A cleaning robot's water hose hangs from a boom that swivels freely on a fixed post. This part is the boom's hub.

Datum: the post's axis, with x along the boom. The post is 25 mm in diameter, and 71.3 mm lie between its shoulder and its circlip. Two flanged plastic bushes, 28 mm outside and 15 mm long under a 1.5 mm flange, run on it, one at each end. Two boom plates, 2.3 mm thick, stand 38.1 mm apart and attach to the hub's sides. Hose weight and pull bring 50 N m onto it.

An M10 eye bolt with 17 mm of thread also screws in from one side, through the plate. The robot's safety line pulls on it with 1700 N, straight out. The eye must swivel with the boom.

It stands in sun and spray. 60 a year.

The plates are 38.1 mm apart, which is a standard bar thickness. The hub is therefore a block of 6061 bar with two faces left as they come and the others milled.

It is 68 mm high. With both bush flanges that makes 71 mm, so 0.3 mm of play is left on the post. The 28 mm bore runs straight through, with a lead-in at each end for pressing the bushes. They sit 53 mm apart between centres, so 50 N m loads each with about 940 N. The safety line, 25 mm up, adds 1140 N sideways on the lower one, which makes about 4 MPa on the plastic.

The eye bolt decides the length. Beside the bore the wall is only 5 mm, too thin for it. The block reaches 38 mm ahead of the axis, and the M10 thread sits at 25.5 mm, 18 mm deep, with 6.5 mm of metal to the bore.

Four M4 threads in each side hold the plates. The block is anodised.

CAD program (CadQuery, mm):

```python
"""Boom head."""

import cadquery as cq

PITCH = {3: 0.5, 4: 0.7, 5: 0.8, 6: 1, 8: 1.25, 10: 1.5, 12: 1.75}
TAP_DRILL = {3: 2.5, 4: 3.3, 5: 4.2, 6: 5, 8: 6.8, 10: 8.5, 12: 10.2}
LEAD_IN = 0.5
BOOM_W = 38.1
HEAD_L = 44.45
HEAD_Z = (262, 330)
HEAD_NOSE, EYE_AT, EYE_THREAD = 38.1, (25.5, 287), (10, 17)  # the safety line's eye swivels with the head; its height, like HEAD_Z, counts from the glass under the robot, and the block is drawn from its underside
HEAD_SCREWS = [(x, z) for x in (-16, 16) for z in (269, 323)]
BUSH_D = 28


def blind_tap(d, depth, x, z):
    """A blind tapped hole from the +Y side, with its drill point and the tap's run-out."""
    r, deep = TAP_DRILL[d] / 2, depth + 3 * PITCH[d]
    return (
        cq.Workplane("XY")
        .polyline([(0, 0), (d / 2, 0), (d / 2, -depth), (r, -depth), (r, -deep), (0, -deep - 0.6 * r)])
        .close()
        .revolve(360, (0, 0), (0, 1))
        .translate((x, BOOM_W / 2, z))
    )


height = HEAD_Z[1] - HEAD_Z[0]
head = (
    cq.Workplane("XY")
    .box(HEAD_L / 2 + HEAD_NOSE, BOOM_W, height, centered=(False, True, False))
    .translate((-HEAD_L / 2, 0, 0))
    .cut(cq.Workplane("XY").circle(BUSH_D / 2).extrude(height))
    .faces("<Z or >Z")
    .edges("%CIRCLE")
    .chamfer(LEAD_IN)
)

for x, z in HEAD_SCREWS:
    screw_hole = blind_tap(4, 9, x, z - HEAD_Z[0])
    head = head.cut(screw_hole).cut(screw_hole.mirror("XZ"))

head = head.cut(blind_tap(EYE_THREAD[0], EYE_THREAD[1] + 1, EYE_AT[0], EYE_AT[1] - HEAD_Z[0]))

result = head
```
